A cleaning robot hangs on the upper edge of a tilted solar row by two upright guide rollers, 6,000 a year. Each sits on a 15 mm shaft under a collar. Measured down from the collar's face, the shaft ends at 66 mm and has a tapped M5 cross hole at 39 mm; the glass plane lies 5 mm above that face. Frames are 30 to 40 mm deep, and a neighbouring module may lie 40 mm low. The roller is geared to 124 mm wheels and must match their surface speed, yet slide where a frame steps instead of climbing it. A jammed robot presses it on the frame with 1.1 kN. Rain and dust must not collect inside.

Sliding rules out rubber. Acetal is hard and slippery, and is moulded in one piece.

The roller is 124 mm across at its web and 121 mm tall, so a frame lying 40 mm low still meets it. The 2.4 mm web lies about 20 mm below the collar, behind the usual track of the frame. Spread over 30 mm of web, 1.1 kN gives 15 MPa.

Six spokes of 2.6 mm join hub and rim. Below the hub only a skirt goes on, thinning from 3.8 to 3 mm without a step. Acetal cracks at notches, so the pockets have 1.6 mm corners and 1 mm roots. Six holes in the web drain it. An 11 mm side hole lets the cross screw's head reach the hub, and the bore is drilled to 15.1 mm.

CAD program (FreeCAD, mm):

```python
"""Plain roller, upright along Z: the collar's face lies at z = 125, and the roller's foot at z = 4."""

import FreeCAD as App
import Part
from FreeCAD import Vector
import math

WHEEL_D = 124
CLEAR = {3: 3.4, 4: 4.5, 5: 5.5, 6: 6.6}
LEAD = 0.5
SPOKES = 6
SPOKE_HUB_D = 21
SPOKE_WEB = 2.4
PLASTIC_BORE = 15.1
MOULD_DRAFT = 0.55
ROLLER_H = 125
ROLLER_EDGE, ROLLER_LIFT = 1.5, 4  # radius of the upper edge; height of the roller's foot over z = 0
ROLLER_WEB_Z, ROLLER_SPOKE_W, ROLLER_WALL, DRAIN_D, DRAIN_PCD = 107, 2.6, 3.8, 5, 90  # the web lies behind the track of the module's frame
ROLLER_HOLE_D = 11
ROLLER_HOLE_H = 86
ROLLER_SEAT = 10.5
FLARE_WALL = 3  # the skirt's wall at its foot
ROLLER_ROOT_R = 1  # in the pockets of a plain roller, whose acetal cracks at a notch
ROLLER_SHAFT_FOOT = 58  # over z = 0; 1 mm under the shaft's end


def rise(length, degrees):
    """How far a slope of that angle rises over the length."""
    return length * math.tan(math.radians(degrees))


def ring_of(diameter, count=4, start=45):
    """Points evenly spaced on a bolt circle."""
    return [(diameter / 2 * math.cos(a), diameter / 2 * math.sin(a)) for a in (math.radians(start + 360 * k / count) for k in range(count))]


def edges_at(shape, z):
    """The edges that lie flat at that height."""
    return [e for e in shape.Edges if abs(e.CenterOfMass.z - z) < 1e-3]


def turned(points):
    """A body of revolution about Z through (radius, z) points."""
    outline = [Vector(r, 0, z) for r, z in points]
    face = Part.Face(Part.makePolygon(outline + outline[:1]))
    return face.revolve(Vector(0, 0, 0), Vector(0, 0, 1), 360)


def pocket_outline(rim_r, z, corner, inset):
    """The outline of the pocket next to the spoke along +X, drawn in by the inset."""
    hub_r, side = SPOKE_HUB_D / 2, ROLLER_SPOKE_W / 2
    half = math.pi / SPOKES

    def rounding(centre_r, way):
        """Where a corner's arc meets the spoke, its middle, and where it meets the rim (way 1) or the hub (way -1)."""
        y = side + corner
        centre = Vector(math.sqrt(centre_r ** 2 - y ** 2), y, z)
        to_spoke = Vector(0, -1, 0)
        to_ring = Vector(way * centre.x / centre_r, way * centre.y / centre_r, 0)
        between = (to_spoke + to_ring).normalize()
        return [centre + d * (corner - inset) for d in (to_spoke, between, to_ring)]

    def across(p):
        """The point mirrored in the pocket's middle line."""
        c, s = math.cos(2 * half), math.sin(2 * half)
        return Vector(p.x * c + p.y * s, p.x * s - p.y * c, z)

    def middle(r):
        return Vector(r * math.cos(half), r * math.sin(half), z)

    near = rounding(hub_r + corner, -1)[::-1] + rounding(rim_r - corner, 1)
    p = near + [across(q) for q in reversed(near)]
    return Part.Wire([
        Part.Arc(p[0], p[1], p[2]).toShape(),
        Part.LineSegment(p[2], p[3]).toShape(),
        Part.Arc(p[3], p[4], p[5]).toShape(),
        Part.Arc(p[5], middle(rim_r - inset), p[6]).toShape(),
        Part.Arc(p[6], p[7], p[8]).toShape(),
        Part.LineSegment(p[8], p[9]).toShape(),
        Part.Arc(p[9], p[10], p[11]).toShape(),
        Part.Arc(p[11], middle(hub_r + inset), p[0]).toShape(),
    ])


def spoke_pockets(rim_r, face_z, web_z, root):
    """The pockets between the spokes, from a face to the web. root rounds their floors, and with them their corners."""
    corner = 1 + 0.6 * root
    mouth = pocket_outline(rim_r, face_z, corner, 0)
    floor = pocket_outline(rim_r, web_z, corner, rise(abs(web_z - face_z), MOULD_DRAFT))
    pocket = Part.makeLoft([mouth, floor], True, True)
    pocket = pocket.makeFillet(root, edges_at(pocket, web_z))
    return [pocket.rotated(Vector(0, 0, 0), Vector(0, 0, 1), 360 * k / SPOKES) for k in range(SPOKES)]


def cross_hole(height, reach=WHEEL_D):
    """The way of a roller's cross screw: room for its head up to the hub, and for its shank through it."""
    tip, head = -SPOKE_HUB_D / 2 - 4, lambda z: (ROLLER_HOLE_D / 2 + rise(z - WHEEL_D / 2, MOULD_DRAFT), z)
    pin = turned([(0, tip), (CLEAR[5] / 2 - 0.2, tip), (CLEAR[5] / 2 + 0.1, ROLLER_SEAT), head(ROLLER_SEAT), head(reach), (0, reach)])
    return pin.transformed(App.Placement(Vector(0, 0, height), App.Rotation(Vector(1, 0, 0), 90)).toMatrix())


HUB_FOOT = ROLLER_SHAFT_FOOT - SPOKE_WEB  # where a roller's hub and spokes end
DRAINS = ring_of(DRAIN_PCD, SPOKES, 180 / SPOKES)


def roller_hollows(body, hole_height, root):
    """Pockets over and under a roller's web, its drains and the screw's way; body gives (radius, z) of the outside."""
    under = ROLLER_WEB_Z - SPOKE_WEB
    pockets = [pocket for face, web in ((ROLLER_H, ROLLER_WEB_Z), (HUB_FOOT, under)) for pocket in spoke_pockets(body(face)[0] - ROLLER_WALL, face, web, root)]
    drains = [Part.makeCone(DRAIN_D / 2 - rise(SPOKE_WEB, 2), DRAIN_D / 2, SPOKE_WEB, Vector(x, y, under)) for x, y in DRAINS]
    return [*pockets, *drains, cross_hole(hole_height)]


def plain_moulding():
    """Hard and slippery, so that it slides on a frame that steps instead of climbing it."""
    body = lambda z: (WHEEL_D / 2 - rise(z - ROLLER_WEB_Z, MOULD_DRAFT), z)
    skirt = [(body(z)[0] - wall, z) for z, wall in ((HUB_FOOT, ROLLER_WALL), (ROLLER_LIFT, FLARE_WALL))]  # it thickens into the rim without a step
    bore = PLASTIC_BORE / 2
    roller = turned([(bore, HUB_FOOT), *skirt, body(ROLLER_LIFT), body(ROLLER_H), (bore + LEAD, ROLLER_H), (bore, ROLLER_H - LEAD)])
    rim = [e for e in edges_at(roller, ROLLER_H) if e.Length > math.pi * WHEEL_D / 2]
    roller = roller.makeFillet(ROLLER_EDGE, rim)
    return roller.cut(roller_hollows(body, ROLLER_HOLE_H, ROLLER_ROOT_R)).removeSplitter()


result = plain_moulding()
Part.show(result)
```
